Cooling air enters a motor at the rear, runs forward through grooves outside the stator and returns through the middle. At the rear end turns the two streams need a wall between them. Zero is the rear face of the stator's stack.

- Stator grooves reach in to 31 mm diameter and must stay open.
- End turns: 27.5 mm outside, from 0 to 6 mm, live at 200 V.
- Case bore around them: 33 mm.
- End shield: a 27.9 mm spigot from 8 to 9.8 mm, then a 31 mm shoulder.
- The distance from stack to shield varies by up to a tenth, and the wall must still seal.
- Winding temperature up to 130 °C; pressure difference below 1 bar.
- 300 a year.

A plain tube is enough, provided it insulates and stands the heat. Phenolic laminate does both and can be turned from stock tube, so no mould is needed.

The outside is 31 mm, exactly the floor of the stator's grooves, so the tube covers none of their openings. Between tube and case remains a 1 mm ring of about 100 mm² for the incoming air. The 28 mm bore clears the end turns by 0.25 mm and slides over the shield's spigot with 0.05 mm all round.

At 9 mm long, the tube laps the spigot by 1 mm and stops 0.8 mm short of the shield's shoulder. An O-ring of 1 mm cord fills that space. It presses the tube against the stack and takes up the variation in length, so the tube needs no fastening of its own. The 1.5 mm wall also keeps the windings away from the metal case.

The model, in CadQuery:

```python
"""Air baffle."""

import cadquery as cq

EDGE = 0.3
CORD_GAP = 0.8
END_TURN_L = 6
WINDING_ROOM = 2  # from the end turns to the shield
BAFFLE_D, BAFFLE_BORE_D, BAFFLE_LAP = 31, 28, 1.8  # it parts the air going down the stator's grooves from the air coming back
BAFFLE_L = END_TURN_L + WINDING_ROOM + BAFFLE_LAP - CORD_GAP  # an O-ring under the shield presses it on the stator

ring = (
    cq.Workplane("XY")
    .circle(BAFFLE_D / 2)
    .circle(BAFFLE_BORE_D / 2)
    .extrude(BAFFLE_L)
    .edges("%CIRCLE")
    .chamfer(EDGE)
)

result = ring
```
